A small flying toy robot needs a dark face with two large ringed eyes. This piece fills a recess in the front of its white head. Datum: x from the middle of the face, z up from the soles, y forward from the body's seam.

- Recess: x ±16.0, z 31.5 to 53.1, corners 5.6 mm.
- From above, a step of the head hangs into the recess: x ±8.5 at its top, narrowing to ±6.4 at z 51.3.
- Recess floor at y 12.6, 0.9 mm thick, with two 1.6 mm holes at x ±12.6, z 49.6, and 2 mm of free depth behind them.
- The floor is open behind the eyes, x ±14.5 from z 34.7 to 46.3 and x ±6.5 from there up to z 50; only the border round this opening can take glue.
- Stays in place through 1 m falls; no tools or clips visible.
- As light as possible, but broad walls under 0.9 mm don't fill in the maker's presses.
- The plain area should look textured, without paint.
- 300,000 a year.

The face has to be black, light and fixed for good, so I mould it in black ABS and glue it in. The plate is 1.1 mm thick, a little over the least that the presses can fill, and stands 0.1 mm clear of the recess all round.

Two 1.4 mm pegs drop into the floor's holes and place the piece while the glue sets. They are 1.6 mm long with pointed ends, so they reach 0.7 mm past the floor. That hidden tip is where the gate goes, and the face stays free of a gate mark.

The eyes are 13.2 mm across and rise 2 mm at their rims. Solid, they would be about 3 mm thick there and sink, so I hollow them from behind and keep about 1 mm at their middles. A raised pupil with a sunk ring sits in each.

A honeycomb only 0.1 mm deep textures the rest and stops short of the rim, eyes and pegs.

The part in FreeCAD (millimetres):

```python
"""Visor."""

import math
import FreeCAD as App
import Part
from FreeCAD import Vector

LEFT, RIGHT = -1, 1
POINT = 35
VISOR_HALF, VISOR_LOW, VISOR_HIGH, VISOR_R = 15.9, 31.6, 53, 5.5
BROW = [(6.4, 51.2), (9.2, 53.6)]
VISOR_Y, VISOR_T = 13.7, 1.1
VISOR_BACK = VISOR_Y - VISOR_T
VISOR_PEG, PEG_D, PEG_L, PEG_POINT = (12.6, 49.6), 1.4, 1.6, 0.3  # pegs
EYE_X, EYE_Z, EYE_R = 7.5, 41.8, 6.6
EYE_RIM = [(6.1, 1.4), (5.1, 2), (4.3, 1.7), (3.7, 1)]  # radius, height
EYE_HOLLOW = [(5.6, -VISOR_T), (5.35, 0.7), (4.95, 1), (4, 0)]
PUPIL_D, PUPIL_LUG, PUPIL_RING, PUPIL_HIGH = 5.7, (1.4, 1.1), (3.6, 2.6), 0.4
BRIDGE = (3, 4, 0.5)
MESH_PITCH, MESH_CELL, MESH_DEPTH, MESH_MARGIN = 1.4, 1.05, 0.1, 0.8
RELIEF = 0.25

ALONG_Y = Vector(0, 1, 0)


def slope(degrees):
    return math.tan(math.radians(degrees))


def both(x, z):
    return [(-x, z), (x, z)]


def prism(points, start, end):
    """An outline in x and z, drawn along y from start to end."""
    corners = [Vector(x, start, z) for x, z in points]
    face = Part.Face(Part.makePolygon(corners + corners[:1]))
    return face.extrude(Vector(0, end - start, 0))


def visor_plate(grow=0):
    half, low, high = VISOR_HALF + grow, VISOR_LOW - grow, VISOR_HIGH + grow
    plate = Part.makeBox(2 * half, VISOR_T, high - low, Vector(-half, VISOR_BACK, low))
    corners = [e for e in plate.Edges if e.BoundBox.YLength > VISOR_T / 2]
    plate = plate.makeFillet(VISOR_R + grow, corners)
    (x0, z0), (x1, z1) = BROW
    x0, x1 = x0 - 0.4 * grow, x1 - 0.4 * grow
    brow = [(-x1, z1 + grow), (-x0, z0 + grow), (x0, z0 + grow), (x1, z1 + grow)]
    return plate.cut(prism(brow, VISOR_BACK, VISOR_Y))


def cog(x, z, d, lug, ring):
    """The four-lugged disc of the pupils, with a ring sunk in it."""
    base = Vector(x, VISOR_Y + EYE_RIM[-1][1], z)
    disc = Part.makeCylinder(d / 2, PUPIL_HIGH, base, ALONG_Y)
    corner = base + Vector(d / 2 + lug[0] / 5 - lug[0] / 2, 0, -lug[1] / 2)
    lugs = [
        Part.makeBox(lug[0], PUPIL_HIGH, lug[1], corner).rotated(base, ALONG_Y, angle)
        for angle in (45, 135, 225, 315)
    ]
    disc = disc.multiFuse(lugs).removeSplitter()
    disc = disc.cut(Part.makeCylinder(ring[0] / 2, PUPIL_HIGH, base, ALONG_Y))
    return disc.fuse(Part.makeCylinder(ring[1] / 2, PUPIL_HIGH, base, ALONG_Y))


def mesh_cells():
    """Middles of the honeycomb on the visor, clear of its rim, eyes, bridge and peg marks."""
    inside, cells = visor_plate(-MESH_MARGIN), []
    for row in range(-9, 10):
        for column in range(-12, 13):
            x, z = (column + row % 2 / 2) * MESH_PITCH, EYE_Z + row * MESH_PITCH * math.sqrt(3) / 2
            free = (
                math.dist((abs(x), z), (EYE_X, EYE_Z)) > EYE_R + MESH_MARGIN
                and math.dist((abs(x), z), VISOR_PEG) > 2 * MESH_MARGIN
                and (abs(x) > BRIDGE[0] or abs(z - EYE_Z) > BRIDGE[1] / 2 + MESH_MARGIN)
            )
            if free and inside.isInside(Vector(x, VISOR_Y - VISOR_T / 2, z), 1e-6, True):
                cells.append((x, z))
    return cells


def hexagon(x, z):
    radius = MESH_CELL / 2 / math.cos(math.radians(30))
    angles = [math.radians(30 + 60 * i) for i in range(6)]
    return [(x + radius * math.cos(a), z + radius * math.sin(a)) for a in angles]


def eye(hand, hollow):
    """A ringed eye, or the hollow behind it."""

    def at(points):
        return [Vector(hand * EYE_X + r, VISOR_Y + h, EYE_Z) for r, h in points]

    if hollow:
        wire = Part.makePolygon(at([(0, -VISOR_T), *EYE_HOLLOW, (0, EYE_HOLLOW[-1][1]), (0, -VISOR_T)]))
    else:
        rim = Part.BSplineCurve()
        rim.interpolate(at([(EYE_R, 0), *EYE_RIM]))
        rest = Part.makePolygon(at([EYE_RIM[-1], (0, EYE_RIM[-1][1]), (0, 0), (EYE_R, 0)]))
        wire = Part.Wire([rim.toShape()] + rest.Edges)
    return Part.Face(wire).revolve(Vector(hand * EYE_X, 0, EYE_Z), ALONG_Y, 360)


def peg(x, z):
    """A pin along y with a pointed end."""
    start = Vector(x, VISOR_BACK - PEG_L + PEG_POINT, z)
    pin = Part.makeCylinder(PEG_D / 2, VISOR_Y + RELIEF - start.y, start, ALONG_Y)
    tip = Part.makeCone(PEG_D / 2, PEG_D / 2 - PEG_POINT * slope(POINT), PEG_POINT, start, Vector(0, -1, 0))
    return pin.fuse(tip)


def make_visor():
    bridge = Part.makeBox(
        BRIDGE[0], BRIDGE[2], BRIDGE[1],
        Vector(-BRIDGE[0] / 2, VISOR_Y, EYE_Z - BRIDGE[1] / 2),
    )
    visor = visor_plate().multiFuse([eye(hand, False) for hand in (LEFT, RIGHT)] + [bridge])
    visor = visor.removeSplitter()
    visor = visor.multiFuse([cog(x, z, PUPIL_D, PUPIL_LUG, PUPIL_RING) for x, z in both(EYE_X, EYE_Z)])
    visor = visor.removeSplitter()
    for hand in (LEFT, RIGHT):
        visor = visor.cut(eye(hand, True))
    visor = visor.multiFuse([peg(x, z) for x, z in both(*VISOR_PEG)]).removeSplitter()
    cells = [prism(hexagon(x, z), VISOR_Y, VISOR_Y - MESH_DEPTH) for x, z in mesh_cells()]
    return visor.cut(Part.makeCompound(cells)).removeSplitter()


result = make_visor()
Part.show(result)
```
